Two 6003 bearings on a 17 mm shaft need a light, lasting preload of about 200 N, so that a propeller motor's rotor has no play.

Their outer rings rest against two shoulders, 38.0 mm apart, in a housing of aluminium 6061 whose bore between them is 32 mm. Your piece stands between the inner rings, which are 22.8 mm across at the outside. An M8 screw clamps shaft, rings and your piece into one stack with up to 12 kN.

The motor warms by up to 85 K, and the preload should not drift with it. Volume: 480 a year.

If this piece were as long under the screw's load as the shoulders are apart, the inner rings would be clamped without preload. I make it 0.1 mm shorter there, 37.9 mm, so that the screw draws the inner rings together until the balls are loaded. Bearings vary, so each sleeve is faced to suit its own pair for 200 N.

The material follows from the heat. 6061 grows exactly as the housing does. A steel sleeve would fall about 0.04 mm further short over 85 K, a large share of the 0.1 mm that sets the preload.

The outside is 22 mm, so that it bears on the inner rings only. The bore is 17.2 mm, which slides over the shaft and leaves the bearings to locate it. That leaves 148 mm² of section: 12 kN gives 81 MPa, well below yield. But it also squeezes the sleeve by 81 / 69,000 × 37.9 = 0.045 mm. A sleeve 37.9 mm long when free would end up 0.145 mm short of the shoulders' distance, and the balls would get more than their 200 N. To be 0.1 mm short under 12 kN, mine is 37.945 mm long when free. Facing can't add length, so turn it to 38.0 mm first, then face it down until its pair has 200 N with the screw at its final torque. It is a plain ring, turned with both faces square to the bore.

The part in CadQuery (millimetres):

```python
"""Bearing sleeve."""

import cadquery as cq

BEARING_W = 10
BEARING_Z = (44, 92)
BEARING_PRELOAD = 0.1  # the clamped sleeve is so much shorter than the shoulders stand apart; it is faced to suit its pair of bearings, for 200 N
SLEEVE_SQUEEZE = 0.045  # the screw's 12 kN shorten the sleeve by this, so it is so much longer when free
SLEEVE_D, SLEEVE_BORE, SLEEVE_L = 22, 17.2, BEARING_Z[1] - BEARING_Z[0] - BEARING_W - BEARING_PRELOAD + SLEEVE_SQUEEZE
d = SLEEVE_D
bore = SLEEVE_BORE
height = SLEEVE_L

result = cq.Workplane("XY").circle(d / 2).circle(bore / 2).extrude(height)
```
